- Encloses two toothed belts on the side of a robot forearm, right beside the welding arc.
- Datum: the bend axis at the flat joint face; x runs along the forearm to the motors.
- Joint outline on the forearm: 38 mm radius round the bend axis, and 18 mm round two points at x 274, y ±30.
- Threads in the forearm: six M4 at (44, ±34), (160, ±38) and (287, ±22).
- Inside, a shaft on the bend axis ends 26.5 mm above the joint. The motor pulleys, at x 205 and 255, stay below 20 mm.
- No load but knocks from parts and fixtures. Hot spatter lands on it, and dust must stay out.
- It comes off whenever a belt is tightened.
- Quantity: 400 a year.

Spatter rules out a thin plastic lid, and a deep shell with a tapering outline would need welding if made from sheet. A sand casting in A356 gives the shape in one piece, and at 400 a year its pattern is affordable.

- **Size:** about 330 × 96 mm and 35 mm high, matching the forearm's outline at the joint.
- **Ceiling:** 4 mm thick, its inside 31 mm above the joint. It clears the shaft's end by 4.5 mm.
- **Walls:** about 4.5 mm, with 4° of draft inside and out so that the pattern leaves the sand. Round the screw wells they are 3.5 to 4.4 mm, with 2° of draft inside.
- **Screws:** their seats are 7 mm above the joint, in wells that break out through the flank. Short M4 × 16 screws then reach 9 mm into the forearm, and a driver gets to them from above.
- **Machining:** only the joint face and the screw wells, with their seats and holes. The wells are straight, 14 mm across, and are milled from the solid.

The model, in CadQuery:

```python
"""Side cover. The joint face is z = 0 and the bend axis is z, but x runs opposite to the brief's: the motors lie at negative x."""

import math
import cadquery as cq

CLEARANCE = {2.5: 2.9, 3: 3.4, 4: 4.5, 5: 5.5, 6: 6.6, 8: 9, 10: 11}
DRAFT = 2
BELT_CASE = [(0, 0, 38), (274, -30, 18), (274, 30, 18)]
SIDE_COVER_H = 35
SIDE_COVER_WALL = 4
SIDE_COVER_SPOTS = [(-u, s * v) for u, v in ((44, 34), (160, 38), (287, 22)) for s in (1, -1)]
SIDE_COVER_M = 4
SIDE_COVER_GRIP = 7  # the heads stand grip above the face
SIDE_COVER_BASE = cq.Plane(origin=(0, 0, -2), xDir=(-1, 0, 0), normal=(0, 0, 1))


def hull(plane, circles, inset=0):
    """The outline of a band round circles (x, y, r), given anticlockwise."""
    rounds = [(x, y, r - inset) for x, y, r in circles]
    pairs = list(zip(rounds, rounds[1:] + rounds[:1]))
    turns = [
        math.atan2(yb - ya, xb - xa) - math.acos((ra - rb) / math.hypot(xb - xa, yb - ya))
        for (xa, ya, ra), (xb, yb, rb) in pairs
    ]

    def on(circle, angle):
        x, y, r = circle
        return (x + r * math.cos(angle), y + r * math.sin(angle))

    outline = cq.Workplane(plane).moveTo(*on(rounds[0], turns[0]))
    for (_, b), t, after in zip(pairs, turns, turns[1:] + turns[:1]):
        middle = t + (after - t) % math.tau / 2
        outline = outline.lineTo(*on(b, t)).threePointArc(on(b, middle), on(b, after))
    return outline.close()


def side_cover_skin():
    return hull(SIDE_COVER_BASE, BELT_CASE).extrude(SIDE_COVER_H + 2, taper=4).faces(">Z").edges().fillet(13)


def side_cover_room():
    room = (
        hull(SIDE_COVER_BASE, BELT_CASE, SIDE_COVER_WALL + 0.5)
        .extrude(SIDE_COVER_H + 2 - SIDE_COVER_WALL, taper=4)
        .faces(">Z")
        .edges()
        .fillet(9)
    )
    pillars = (
        cq.Workplane(cq.Plane(origin=(0, 0, SIDE_COVER_H), xDir=(1, 0, 0), normal=(0, 0, -1)))
        .pushPoints(SIDE_COVER_SPOTS)
        .circle(11.5)
        .extrude(SIDE_COVER_H + 3, taper=DRAFT)
    )
    return room.cut(pillars)


def make_side_cover():
    below = cq.Workplane("XY", origin=(-127, 0, -4)).rect(336, 100).extrude(4)
    return (
        side_cover_skin()
        .cut(side_cover_room())
        .cut(below)
        .copyWorkplane(cq.Workplane("XY", origin=(0, 0, SIDE_COVER_H)))
        .pushPoints(SIDE_COVER_SPOTS)
        .cboreHole(CLEARANCE[SIDE_COVER_M], 14, SIDE_COVER_H - SIDE_COVER_GRIP)
    )


result = make_side_cover()
```
